- Closes a small fuse holder against fingers (IP20) and shows whether the fuse has blown.
- Comes off by hand at 10 to 40 N, without a tool.
- Datum: middle of the base's rim, x along the cables, z up.
- Base: about 70 × 21.8 mm, round at −x and blunt at +x. Four slots at x ±19.3, 6.6 long, from y ±7.2 to ±9.1; the ledge beyond each is 1.5 thick, with free depth to z −4.7.
- At each end a cradle, 13.8 wide and 6.3 high, and a cable up to 10 mm thick with its axis at z 7.
- Inside: fuse to z 19.9 at the middle; screw heads to z 18.7, out to x ±19.5; set screws to z 16.6 at x ±24.8; metal blocks 13.6 wide to z 15.2, out to x ±29.8, then sloping to z 13.5 at x ±31.5.
- Height limit: z 26. Yearly need: 100,000.

Seeing the fuse calls for a clear plastic, and hooks that flex at each opening call for a tough one: polycarbonate, moulded in a polished tool.

The wall is 1.5 mm and the body 22.2 mm high, which leaves at least 0.8 mm over the fuse. A raised panel adds 0.6 mm, so the top is at 22.8 mm. The blunt end comes down in a 13.5 mm arc that still clears the set screws.

Four hooks, 1 mm thick and 3.2 mm long, enter the slots 0.1 mm inside their outer edges. A rounded bead on each catches 0.4 mm under its ledge. The holding face slopes at 50° to the pull, so a firm pull cams it free; the force is to be tested. Bands inside the wall stiffen it above the hooks. The beads point outward, so a slide on each side of the mould forms them.

The end arches are 10.4 mm wide, which stops a 12.5 mm ball even without a cable.

CAD program (CadQuery, mm):

```python
"""Cover."""

from math import radians, tan
import cadquery as cq

DRAFT, PLAY = 1, 0.1
HALF_W, TAIL_X, TAIL_ARC, EDGE_R = 10.9, 35.3, 40, 2
NOSE = (-35.3, 0, 25)
FLANK = [(-33.8, 8.7, 6), (-24.5, HALF_W, 30), (25, HALF_W, 50), (38, 9.2, 0)]
RIM_Z = 5.2
DECK_Z = 5.4
UNDER_Z = 3.7
CRADLE_W = 13.8
CRADLE_Z = 11.5
CABLE_D = 10.4
CATCH_X = 19.3
LEDGE_Y = 9.1
BORE_Z = 6.8
COVER_H, COVER_WALL, COVER_DRAFT, SWEEP_R = 22.2, 1.5, 0.5, 13.5
PANEL_W, PANEL_H, PANEL_END, PANEL_R = 14, 0.6, -30.5, 2.5
BAND_W, HOOK_L, HOOK_T, BEAD, BEAD_R = 5.8, 3.2, 1, 0.6, 0.3
HOLD_ANGLE = 50  # of a bead's holding face to the pull
AXIS_Z = DECK_Z + BORE_Z


def rounded(corners):
    """A polygon whose corners (x, y, radius) are rounded."""
    points = [cq.Vector(x, y, 0) for x, y, _ in corners]
    face = cq.Face.makeFromWires(cq.Wire.makePolygon(points, close=True))
    for point, (_, _, radius) in zip(points, corners):
        if radius:
            vertex = min(face.Vertices(), key=lambda v: (v.Center() - point).Length)
            face = face.fillet2D(radius, [vertex])
    return face


def plan(inset=0):
    """The outline of the cover, drawn in by inset."""
    shape = rounded([NOSE, *[(x, -y, r) for x, y, r in FLANK], *FLANK[::-1]])
    tail = cq.Face.makeFromWires(cq.Wire.makeCircle(TAIL_ARC, cq.Vector(0, 0, 0), cq.Vector(0, 0, 1)))
    tail = tail.moved(cq.Location((TAIL_X - TAIL_ARC, 0, 0), (0, 0, 1), 180))
    outline = shape.intersect(tail).Faces()[0].outerWire()
    if inset:
        outline = outline.offset2D(-inset, "intersection")[0]
    return outline


def dome(inset):
    """The cover's body, drawn in by inset: it sweeps down to the tail in a large arc, and so does its raised panel."""
    body = (
        cq.Workplane("XY")
        .add(plan(inset))
        .toPending()
        .extrude(COVER_H - inset, taper=COVER_DRAFT)
        .faces(">Z")
        .edges(">X")
        .fillet(SWEEP_R - inset)
    )
    # The roof's edge is one smooth line from the tail round the nose and back
    body = body.faces(">Z").edges("<X").fillet(EDGE_R - inset)

    panel_plan = (
        cq.Sketch()
        .rect(2 * (TAIL_X - inset), PANEL_W - 2 * inset)
        .vertices()
        .fillet(PANEL_R - inset)
        .reset()
    )
    panel = (
        cq.Workplane("XY", origin=(PANEL_END + TAIL_X, 0, 0))
        .placeSketch(panel_plan)
        .extrude(2 * COVER_H, taper=COVER_DRAFT)
        .intersect(body.translate((PANEL_H, 0, PANEL_H)))
    )
    panel = panel.faces(">Z").edges("<X").fillet(EDGE_R - inset)
    return body.union(panel)


def cable_notches():
    """The room that cradles and cables take from the cover's ends; the arch is on the cable's axis."""
    half_w, height = CRADLE_W / 2 + 2 * PLAY, CRADLE_Z - RIM_Z + 2 * PLAY
    top_w = half_w - height * tan(radians(DRAFT))
    axis_z = AXIS_Z - RIM_Z
    return (
        cq.Workplane("YZ", origin=(-2 * TAIL_X, 0, 0))
        .polyline([(-half_w, 0), (half_w, 0), (top_w, height), (-top_w, height)])
        .close()
        .extrude(4 * TAIL_X)
        .moveTo(-CABLE_D / 2, 0)
        .lineTo(CABLE_D / 2, 0)
        .lineTo(CABLE_D / 2, axis_z)
        .threePointArc((0, axis_z + CABLE_D / 2), (-CABLE_D / 2, axis_z))
        .close()
        .extrude(4 * TAIL_X)
    )


hook_y, ledge_z = LEDGE_Y - PLAY, UNDER_Z - RIM_Z

# Four bands stiffen the walls above the hooks
widening = 2 * COVER_H * tan(radians(COVER_DRAFT))
band = (
    cq.Workplane("XY")
    .rect(BAND_W, 2 * EDGE_R)
    .workplane(offset=COVER_H)
    .rect(BAND_W + widening, 2 * EDGE_R + widening)
    .loft(ruled=True)
    .val()
)
bands = (
    cq.Workplane("XY")
    .rarray(2 * CATCH_X, 2 * (hook_y - HOOK_T + EDGE_R), 2, 2)
    .eachpoint(lambda loc: band.moved(loc))
)
room = dome(COVER_WALL).cut(bands)

# Hooks: a round bead with a lead-in catches 0.4 under the base's rim, and lets go at a firm pull
hook = (
    cq.Workplane("YZ", origin=(-BAND_W / 2, 0, 0))
    .polyline([
        (hook_y - HOOK_T, 0),
        (hook_y - HOOK_T, -HOOK_L),
        (hook_y, -HOOK_L),
        (hook_y + BEAD, ledge_z - BEAD / tan(radians(HOLD_ANGLE))),
        (hook_y, ledge_z),
        (hook_y, 0),
    ])
    .close()
    .extrude(BAND_W)
    .edges("|X and (<Z or >Y)")
    .fillet(BEAD_R)
)
hooks = (
    hook.translate((-CATCH_X, 0, 0))
    .union(hook.translate((CATCH_X, 0, 0)))
    .mirror("XZ", union=True)
)

cover = dome(0).cut(room).cut(cable_notches()).union(hooks)

result = cover
```
